- Outer shell of a toy robot's left shin, between a swinging thigh and a rocking foot.
- Datum (mm): u backward from the knee axis, v above the floor, z outward from the leg's mid-plane.
- Inner shell: meets at z = 0, screwed from its side at (−15.5, 116), (6, 40) and (−33.4, 57.6).
- Thigh: a plate from z 15.75 to 17.75 with a 6.2 bore at (0, 116).
- Link: 7.8 thick, centred on z = 0, 5.05 bore at (−15.5, 116).
- Foot gearbox: a 6 thick lug with a 5.15 bore at (6, 40); flat top at v = 33.5. It slides in from the inner side and should rock 10 degrees each way.
- Two springs stand on that top at u −14 and 26: 6.4 across, 22.7 long free, 19 fitted, 18 N each.
- A 60 N pull on the foot passes through.
- Yearly: 60,000.

Three joints and two loaded springs must go together from one side, so this shell carries the posts and the inner one is screwed onto them. It is injection moulded in ABS with a 1.4 wall.

Posts of 4.8 at the link and ankle pass through those bores and take the inner shell's screws. They are pivots and fasteners in one. A 6.0 pin with an 8 shoulder at z = 18.1 enters the thigh's plate.

The spring seats lie at v = 52.5, which gives the fitted 19. A free spring's top is at 56.2, so beside each seat a ramp starts at 56.5 and presses the spring down as its top is pushed in along with the gearbox. The gearbox's slide alone does not do it: held only at its foot, a spring gives way sideways at about 0.4 N/mm but shortens at 4.9 N/mm, so it leans back from the 30 degree slope. Assembly needs a forked blade that pushes both top coils along the ramps, with some 16 N each, and a fixture that holds the gearbox at its height against 32 N until its lug is on the post.

Two upright webs end at v = 36.1. The gearbox's top meets them at 10 degrees and stops there. A third web stiffens the ankle post. Large discs with ring grooves and nicks cover knee and ankle.

The part in build123d (millimetres):

```python
"""Left shin outer."""

import math
from bisect import bisect
from collections import namedtuple
from functools import cache
from itertools import accumulate
from build123d import *

FRONT = OUTER = TOP = LEFT = 1
BACK = INNER = BOTTOM = RIGHT = -1
CUT = Mode.SUBTRACT
Skin = namedtuple("Skin", "rows fullness start end")
WALL = 1.6
DRAFT = 1.0
BOSS_DRAFT = 0.6
SKIN_DRAFT = 1.5
END_DRAFT = 0.8
DOME = 0.87  # under 1, a rounded end is fuller than an ellipse
RIB = 1.1  # at its tip
FAR = 60  # beyond every skin
PILOT, CLEAR, WELL = 1.8, 2.5, 4.9
NUT_BOSS, WELL_BOSS, SPIGOT, WELL_FLOOR = 4.8, 7.4, 1, 3
KNEE_V = 116
ANKLE = (6, 40)
ANKLE_ROCK = 10
LINK_U = -15.5
LINK_T = 8
PIVOT_PLAY = 0.15
KNEE_R, KNEE_RIM, KNEE_FACE = 11.5, {OUTER: 18, INNER: 24}, {OUTER: 28.5, INNER: 34.5}
SHIN = Skin(((29, -33, 39, 29, 32), (42, -32, 40.5, 32, 37), (54, -30, 40, 33.5, 40), (66, -29, 36, 33, 37), (77, -29.5, 28, 31.5, 30), (88, -32, 20, 30.5, 25.3), (97, -35, 17, 31, 25), (112, -38, 17.5, 32.5, 27)),
            2.35, (2.5, 0.96, 0.95), (7, 0.82, 0.84))
INSTEP = Skin(((31, -36, 8, 29, 31), (40, -37, 4, 28.5, 30), (58, -37.5, -4, 24, 25)), 2.4, (2, 0.95, 0.95), (14, 0.5, 0.45))
INSTEP_BLOCK, INSTEP_W = [(-38.3, 48, 1), (-38.3, 62.5, 5), (-24, 62.5, 3), (-24, 48, 1)], 13
KNEE_TONGUE, KNEE_TONGUE_W = [(-25, 108), (-25, 120.3, 2.5), (-10, 120.3), (-10, 108)], 13
ANKLE_R, ANKLE_RIM, ANKLE_FACE = 20.5, {OUTER: 26, INNER: 23}, {OUTER: 44.5, INNER: 37.5}
DISC_NICK = (1.1, 0.5)  # width and depth of the four nicks in the rim of each knee and ankle disc
INSTEP_SCREW = (-33.4, 57.6)
ANKLE_SPRING_U = 20
ANKLE_SHELF = 52.5
ANKLE_RAMP = 10
TOWER_T = 6
SHIN_WALL, WEB_T, ANKLE_STOP_U = 1.4, 1.3, 15.2
FOOT_CASE_TOP = 33.5
Spring = namedtuple("Spring", "wire outer coils free fitted")
ANKLE_SPRING = Spring(0.9, 6.4, 8, 22.7, ANKLE_SHELF - FOOT_CASE_TOP)


def rect(u0, u1, v0, v1, r=0):
    return [(u0, v0, r), (u1, v0, r), (u1, v1, r), (u0, v1, r)]


def grown(corners, by):
    """The outline moved outward by a distance."""
    points, out = [Vector(*c[:2]) for c in corners], []
    turn = math.copysign(1, sum(p.cross(q).Z for p, q in zip(points, points[1:] + points[:1])))
    for k, corner in enumerate(corners):
        a, b = (points[k] - points[k - 1]).normalized(), (points[(k + 1) % len(points)] - points[k]).normalized()
        p = points[k] + Vector(a.Y + b.Y, -a.X - b.X) * (turn * by / (1 + a.dot(b)))
        r = corner[2] if len(corner) > 2 else 0
        out.append((p.X, p.Y, r and max(r + by * turn * math.copysign(1, a.cross(b).Z), 0.2)))
    return out


def outline(corners, z=0):
    """A closed wire through the corners; a radius gives way where its sides are short."""
    points, rounds = [Vector(*c[:2], z) for c in corners], []
    for k, corner in enumerate(corners):
        p, r = points[k], corner[2] if len(corner) > 2 else 0
        a, b = points[k - 1] - p, points[(k + 1) % len(points)] - p
        half = math.radians(a.get_angle(b)) / 2
        run = min(r / math.tan(half), 0.49 * min(a.length, b.length))
        middle = p + (a.normalized() + b.normalized()).normalized() * run * (1 - math.sin(half)) / math.cos(half) if r else p
        rounds.append((p + a.normalized() * run, middle, p + b.normalized() * run, r))
    edges = []
    for (a, middle, b, r), following in zip(rounds, rounds[1:] + rounds[:1]):
        if r:
            edges.append(Edge.make_three_point_arc(a, middle, b))
        edges.append(Edge.make_line(b, following[0]))
    return Wire(edges)


def slab(corners, z0, z1, draft=DRAFT, grow=0):
    """The outline at z0, narrowing toward z1 by the draft (widening, if that is negative)."""
    first = outline(grown(corners, grow), z0)
    if not draft:
        return Solid.extrude(Face(first), (0, 0, z1 - z0))
    return Solid.make_loft([first, outline(grown(corners, grow - abs(z1 - z0) * math.tan(math.radians(draft))), z1)], ruled=True)


def peg(at, z0, z1, d, draft=BOSS_DRAFT):
    """A round post of diameter d at z0, narrowing toward z1 by the draft."""
    plane = Plane((*at[:2], z0), x_dir=(0.6, 0.8, 0), z_dir=(0, 0, z1 - z0))
    if not draft:
        return Solid.make_cylinder(d / 2, abs(z1 - z0), plane)
    return Solid.make_cone(d / 2, d / 2 - abs(z1 - z0) * math.tan(math.radians(draft)), abs(z1 - z0), plane)


def notch(u0, u1, v0, v1, depth, side, r=0):
    """What the core keeps open, from the parting to a depth."""
    return slab(rect(u0, u1, v0, v1, r), -side, side * depth)


def rib(u0, u1, v0, v1, side, tip=0):
    return slab(rect(u0, u1, v0, v1), side * tip, side * FAR, -BOSS_DRAFT)


def cradle(at, angle, r, length, side):
    """Ribs round a spring that lies in the parting: a floor at the place, and cheeks that run on from it at an angle to u."""
    t = RIB + 0.3
    cheeks = [rib(-0.5, length, v, v + t, side) for v in (r + 0.2, -r - 0.2 - t)]
    return united(rib(-t, 0, -r - 0.25 - t, r + 0.25 + t, side), rib(-0.5, length, -t / 2, t / 2, side, r), *cheeks).moved(Location((*at, 0), (0, 0, angle)))


def united(*solids):
    return solids[0].fuse(*solids[1:]).solid()


def within(body, solids):
    return [piece for solid in solids for piece in (solid & body).solids()]


def depth(body, at):
    """How far from the parting the body reaches at a place."""
    return max(abs(point.Z) for point, _ in body.find_intersection_points(Axis((*at[:2], 0), (0, 0, 1))))


def section(v, u0, u1, deep, fullness, side, past, lean, tilt):
    """Half a full-bodied ellipse on the parting, its flanks run on past it. They lean in, and its plane tilts, for draft."""
    middle, half = (u0 + u1) / 2, (u1 - u0) / 2
    lean = min(lean, 0.6 * half / deep)
    fine = []
    for k in range(241):
        c, z = math.cos(k * math.pi / 240), deep * math.sin(k * math.pi / 240) ** (2 / fullness) if 0 < k < 240 else -past
        fine.append((middle + (half - lean * z) * math.copysign(abs(c) ** (2 / fullness), c), z))
    run = [0, *accumulate(math.dist(a, b) for a, b in zip(fine, fine[1:]))]
    marks = [(bisect(run, s := run[-1] * k / 12) - 1, s) for k in range(1, 12)]
    flat = [fine[0], *([p + (q - p) * (s - run[i]) / (run[i + 1] - run[i]) for p, q in zip(fine[i], fine[i + 1])] for i, s in marks), fine[-1]]
    points = [Vector(u, v + tilt * z, side * z) for u, z in flat]
    ways = [Vector(-lean, tilt * up, side * up).normalized() * (run[-1] / 12) for up in (1, -1)]
    return Wire([Edge.make_spline(points, ways, parameters=list(range(13)), scale=False), Edge.make_line(points[-1], points[0])])


def evened(rows, count):
    """Rows at even steps, on curves that pass through the given ones and never overshoot them."""
    steps = [math.hypot(b[0] - a[0], max(abs(q - p) for p, q in zip(a[1:], b[1:]))) for a, b in zip(rows, rows[1:])]
    rates = [[(q - p) / h for p, q in zip(a, b)] for a, b, h in zip(rows, rows[1:], steps)]
    slopes = [rates[0], *([2 * p * q / (p + q) if p * q > 0 else 0 for p, q in zip(a, b)] for a, b in zip(rates, rates[1:])), rates[-1]]
    out = []
    for i in range(count):
        s, k = i * sum(steps) / (count - 1), 0
        while k < len(steps) - 1 and s > steps[k]:
            s, k = s - steps[k], k + 1
        t, h = s / steps[k], steps[k]
        out.append([(1 + 2 * t) * (1 - t) ** 2 * a + t * (1 - t) ** 2 * h * p + t * t * (3 - 2 * t) * b + t * t * (t - 1) * h * q for a, b, p, q in zip(rows[k], rows[k + 1], slopes[k], slopes[k + 1])])
    return out


def rounded(rows, tip, length, width_left, depth_left):
    """The rows drawn in toward one tip, along a full quarter ellipse."""
    first, out = math.asin(min(width_left, depth_left, 0.35)), []
    for v, u0, u1, deep in rows:
        cosine = math.cos(first) * max(1 - abs(v - tip) / length, 0) ** (1 / DOME)
        gone = (1 - (1 - cosine**2) ** (DOME / 2)) / (1 - math.sin(first) ** DOME)
        narrower = (u1 - u0) / 2 * (1 - width_left) * gone
        out.append((v, u0 + narrower, u1 - narrower, deep * (1 - (1 - depth_left) * gone)))
    return out


def shrunk(rows, inset):
    """The rows of a skin that lies inset inside the given one: each of its three edges is the envelope of circles along the old edge."""
    v0, v1, out = rows[0][0] + inset, rows[-1][0] - inset, []
    for k in range(61):
        v = v0 + (v1 - v0) * (0.5 - 0.4995 * math.cos(math.pi * k / 60))
        near = [(r, math.copysign(math.sqrt(inset**2 - (r[0] - v) ** 2), inset)) for r in rows if abs(r[0] - v) < abs(inset)]
        high, low = (max, min) if inset > 0 else (min, max)
        out.append((v, high(r[1] + d for r, d in near), low(r[2] - d for r, d in near), low(r[3] - d for r, d in near)))
    return out


@cache
def form(skin, side, inset=0, past=0):
    """The solid half of a skin on one side of the parting, moved inward by inset; a room reaches past the parting."""
    rows = evened([(*r[:3], r[3 if side < 0 else 4]) for r in skin.rows], 2000)
    rows = rounded(rounded(rows, rows[0][0], *skin.start), rows[-1][0], *skin.end)
    rows = evened(shrunk(rows, inset) if inset else rows, min(max(round((rows[-1][0] - rows[0][0]) / 3), 12), 26))
    sections = []
    for k, row in enumerate(rows):
        a, b = rows[max(k - 1, 0)], rows[min(k + 1, len(rows) - 1)]
        steep = min(math.hypot(1, max(abs(b[1] - a[1]), abs(b[2] - a[2])) / (b[0] - a[0])), 3)
        tilt = math.tan(math.radians(END_DRAFT)) * (1 - 2 * k / (len(rows) - 1))
        sections.append(section(*row, skin.fullness, side, past + 1, math.tan(math.radians(SKIN_DRAFT)) * steep, tilt))
    return Solid.make_loft(sections).split(Plane((0, 0, -side * past), z_dir=(0, 0, side))).solid()


def room(body, side, wall=WALL):
    return body(side, wall, 1)


def mid_wall(body, side, wall=WALL):
    """Reaches half way into the wall: ribs and bosses end there, and the mould's halves meet there in the windows."""
    return body(side, wall / 2, 6)


def bosses(places, side, head, gap=0):
    if side == head:
        return [peg(at, side * gap, side * FAR, WELL_BOSS, -BOSS_DRAFT) for at in places]
    posts = [peg(at, head * (gap + SPIGOT), side * FAR, NUT_BOSS, -BOSS_DRAFT) for at in places]
    return posts + [rib(u - 4, u + 4, v - RIB / 2, v + RIB / 2, side, gap) for u, v in places if gap]


def pilot(at, mouth, end):
    return peg(at, mouth, end, PILOT, BOSS_DRAFT)


def screw_holes(places, side, head, body, gap=0):
    if side != head:
        return [pilot(at, head * (gap + SPIGOT), side * min(depth(body, at) - 0.7, 13 - gap)) for at in places]
    return [hole for at in places for hole in (peg(at, side * (gap - 0.5), side * (gap + SPIGOT), NUT_BOSS + 0.15, 0), peg(at, side * gap, side * (gap + WELL_FLOOR + 1), CLEAR, 0),
                                                peg(at, side * (gap + WELL_FLOOR), side * FAR, WELL, -BOSS_DRAFT))]


def disc(at, r, rim, face, taper, side, inset):
    """A cup with a coned edge, for knee and ankle; its face is thick enough for the ring groove."""
    top = face - inset - 2 * bool(inset)
    profile = [(0, rim - 3 * bool(inset)), (r - inset, rim - 3 * bool(inset)), (r - inset - 0.3, face - taper[1] - inset / 2), (r - taper[0] - inset / 2 + 1.2 * bool(inset), top), (0, top)]
    return Solid.revolve(Face(outline(profile)), 360, Axis.Y).moved(Pos(*at) * Rot(0, 0, 50) * Rot(90 * side, 0, 0))


def knee_ear(side, inset=0):
    return disc((0, KNEE_V), KNEE_R, KNEE_RIM[side], KNEE_FACE[side], (2.8, 5.5), side, inset)


def ankle_disc(side, inset=0):
    return disc(ANKLE, ANKLE_R, ANKLE_RIM[side], ANKLE_FACE[side], (6.5, 7.5), side, inset)


@cache
def shin(side, inset=0, past=0):
    block = slab(INSTEP_BLOCK, -side * past, side * (INSTEP_W - inset), 2, -inset)
    return united(form(SHIN, side, inset, past), form(INSTEP, side, inset, past), block, ankle_disc(side, inset), knee_ear(side, inset))


def shin_openings(side):
    return [peg((0, KNEE_V), -side, side * KNEE_RIM[side], 2 * KNEE_R + 0.8), peg(ANKLE, -side, side * ANKLE_RIM[side], 2 * ANKLE_R + 1),
            notch(-29, 35.5, 24, 35, 12, side), notch(KNEE_TONGUE[0][0] + WALL, -5, 107, 125, KNEE_TONGUE_W - WALL, side)]


SHIN_SCREWS = [((LINK_U, KNEE_V), LINK_T / 2), (ANKLE, TOWER_T / 2 + 0.15), (INSTEP_SCREW, 0)]  # place and gap: the first two are pivots


def web(u, v0, v1, side, tip=0):
    """An upright gusset that grows taller toward the wall."""
    spread = FAR * math.tan(math.radians(BOSS_DRAFT))
    ends = [outline(rect(u - WEB_T / 2 - d, u + WEB_T / 2 + d, v0 - d, top), side * z) for d, top, z in ((0, v1, tip), (spread, 72, FAR))]
    return Solid.make_loft(ends, ruled=True)


def ankle_webs(side):
    """The middle one stiffens the pivot. The other two carry the springs' cradles, and the foot's gearbox meets their lower edges at the ends of its rock."""
    rock = math.radians(ANKLE_ROCK)
    low = ANKLE[1] + (FOOT_CASE_TOP - ANKLE[1]) / math.cos(rock) + ANKLE_STOP_U * math.tan(rock) + 0.02
    return [web(ANKLE[0], ANKLE[1], ANKLE[1] + 6, side, SHIN_SCREWS[1][1]), *(web(ANKLE[0] + s * (ANKLE_STOP_U - WEB_T / 2), low, ANKLE_SHELF + 2, side) for s in (1, -1))]


def spring_lead_in(u, inside):
    """On the outer half: a whole seat for an ankle spring, and a ramp that presses the spring down as its top is pushed in with the foot's gearbox."""
    r, v, high = ANKLE_SPRING.outer / 2, ANKLE_SHELF, 5
    keel = (u - WEB_T / 2, u + WEB_T / 2, v + 0.05, v + high)
    ramp = slab(rect(*keel), 0, -ANKLE_RAMP, BOSS_DRAFT).split(Plane((u, v, -r), z_dir=(0, ANKLE_RAMP - r, high - 1)))
    return [slab(rect(u - r, u + r, v, v + RIB + 0.25), 0, -r, BOSS_DRAFT), ramp, *within(inside, [rib(*keel, OUTER)])]


def spring_reliefs(u):
    """On the inner half: room for that seat and ramp."""
    r = ANKLE_SPRING.outer / 2 + 0.2
    return [notch(u - r, u + r, ANKLE_SHELF - 0.5, ANKLE_SHELF + 3, r, INNER), notch(u - 1.3, u + 1.3, ANKLE_SHELF - 1, ANKLE_SHELF + 3, ANKLE_RAMP - 3, INNER)]


def disc_nicks(side):
    wide, deep = DISC_NICK
    nicks = []
    for at, r, face, body in (((0, KNEE_V), KNEE_R, KNEE_FACE[side], knee_ear(side)), (ANKLE, ANKLE_R, ANKLE_FACE[side], ankle_disc(side))):
        for angle in range(0, 360, 90):
            blade = slab(rect(0.5 * r, r - 0.7, -wide / 2, wide / 2), side * (face - 8), side * (face + 1), -2).moved(Location((*at, 0), (0, 0, angle)))
            nicks += blade.cut(body.moved(Pos(0, 0, -side * deep))).cut(form(SHIN, side, -0.1)).solids()
    return nicks


@cache
def shin_half(side):
    knee, rim = (0, KNEE_V), KNEE_RIM[side]
    link, gap = SHIN_SCREWS[0]
    with BuildPart() as half:
        add([shin(side), slab(KNEE_TONGUE, 0, side * KNEE_TONGUE_W)])
        add([room(shin, side, SHIN_WALL), *shin_openings(side)], mode=CUT)
        inside = mid_wall(shin, side, SHIN_WALL)
        add(within(inside, [solid for at, gap in SHIN_SCREWS[1:] for solid in bosses([at], side, INNER, gap)]))
        add(peg(link, side * gap, side * (KNEE_TONGUE_W - 0.5), WELL_BOSS, -BOSS_DRAFT))  # the link's pivot
        add([peg(knee, side * z, side * (KNEE_FACE[side] - 2), d, -BOSS_DRAFT) for z, d in ((rim - 2.6, 6.15 - PIVOT_PLAY), (rim + 0.1, 8))])  # knee pin and its shoulder
        add(within(inside, [cradle((ANKLE[0] + s * ANKLE_SPRING_U, ANKLE_SHELF), -90, ANKLE_SPRING.outer / 2 + 0.2, 2.5, side) for s in (1, -1)]))
        add(within(inside, ankle_webs(side)))
        seats = [ANKLE[0] + s * ANKLE_SPRING_U for s in (1, -1)]
        if side == OUTER:
            add([solid for u in seats for solid in spring_lead_in(u, inside)])
            add([peg(link, -gap - SPIGOT, gap + 1, NUT_BOSS, -BOSS_DRAFT), peg(INSTEP_SCREW, 0, INSTEP_W - 1, WELL_BOSS, -BOSS_DRAFT)])
            add(pilot(link, -gap - SPIGOT, 9), mode=CUT)
        else:
            add(screw_holes([link], side, INNER, inside, gap) + [cut for u in seats for cut in spring_reliefs(u)], mode=CUT)
        add([hole for at, gap in SHIN_SCREWS[1:] for hole in screw_holes([at], side, INNER, inside, gap)], mode=CUT)
        for at, face, d0, d1 in ((knee, KNEE_FACE[side], 9, 13), (ANKLE, ANKLE_FACE[side], 14, 20.5)):  # ring grooves
            add(peg(at, side * (face - 2), side * (face + 1), d1, -4) - peg(at, side * (face - 3), side * (face + 2), d0, 4), mode=CUT)
        add(disc_nicks(side), mode=CUT)
        add(peg(knee, side * (rim - 3), side * (KNEE_FACE[side] - 3), 3), mode=CUT)
    return half.part


result = shin_half(OUTER)
```
